Design the lower flux plate of a U-shaped linear motor track; we use 24 a year. Datum: mid length, closed back edge, underside.

It lies on a carrier 1200 mm long and 85 mm wide (y 0 to 85). On top it takes a spine bar at y 0 to 14 and twelve glued magnets, 94 x 63 x 5 mm, at 96 mm pitch, y 19 to 82. Poles are 24 mm wide, with about 0.6 T in the gap. A second plate above is pulled toward this one with an estimated 7 kN. A moving coil clears the magnets by only 0.7 mm.

Spine and upper plate are drilled at 46 points, 26 mm apart, along y 7. At every third point, from the first, an M4 screw from above must end in your plate, reaching 6.5 mm in. At the others M4 screws may pass on into the carrier. Cleanroom use; it must not rust.

The plate has to carry flux and stay flat against the pull. Mild steel S235 does both. It is milled, ground and nickel plated.

It is 8 mm thick. Half a pole's flux turns through it: 0.6 T x 12 / 8 = 0.9 T at most, well below saturation. The pull acts 36.5 mm out from the spine's edge, so the bending stress is 7000 x 36.5 / 12,800 = 20 MPa. The free edge lifts by about 0.03 mm, small against 0.7.

The same lever prises the screws. They sit 7 mm behind the spine's edge, so each of the sixteen sees 7000 x 36.5 / 7 / 16 = 2.3 kN. Their M4 threads go right through the plate, which gives the full 6.5 mm of grip. The other thirty holes are 4.5 mm clearance holes. The row is symmetrical, so one plate serves either side of the machine.

The part in CadQuery (millimetres):

```python
"""Y lower yoke."""

import cadquery as cq

YOKE_T, SPINE_W = 8, 14
TRACK_PITCH = 26
Y_TRACK_L = 1200
Y_TRACK_W = 85
Y_TRACK_HOLES = 46
M4_THREAD, M4_CLEARANCE = 4, 4.5


def row(count, pitch, middle=0):
    return [middle + (k - (count - 1) / 2) * pitch for k in range(count)]


Y_TRACK_ROW = [(x, SPINE_W / 2) for x in row(Y_TRACK_HOLES, TRACK_PITCH)]
fixing = Y_TRACK_ROW[1::3] + Y_TRACK_ROW[2::3]
closing = Y_TRACK_ROW[::3]

result = (
    cq.Workplane("XY")
    .box(Y_TRACK_L, Y_TRACK_W, YOKE_T, centered=(True, False, False))
    .faces(">Z").workplane(origin=(0, 0, 0))
    .pushPoints(fixing).hole(M4_CLEARANCE)
    .faces(">Z").workplane(origin=(0, 0, 0))
    .pushPoints(closing).hole(M4_THREAD)
)
```
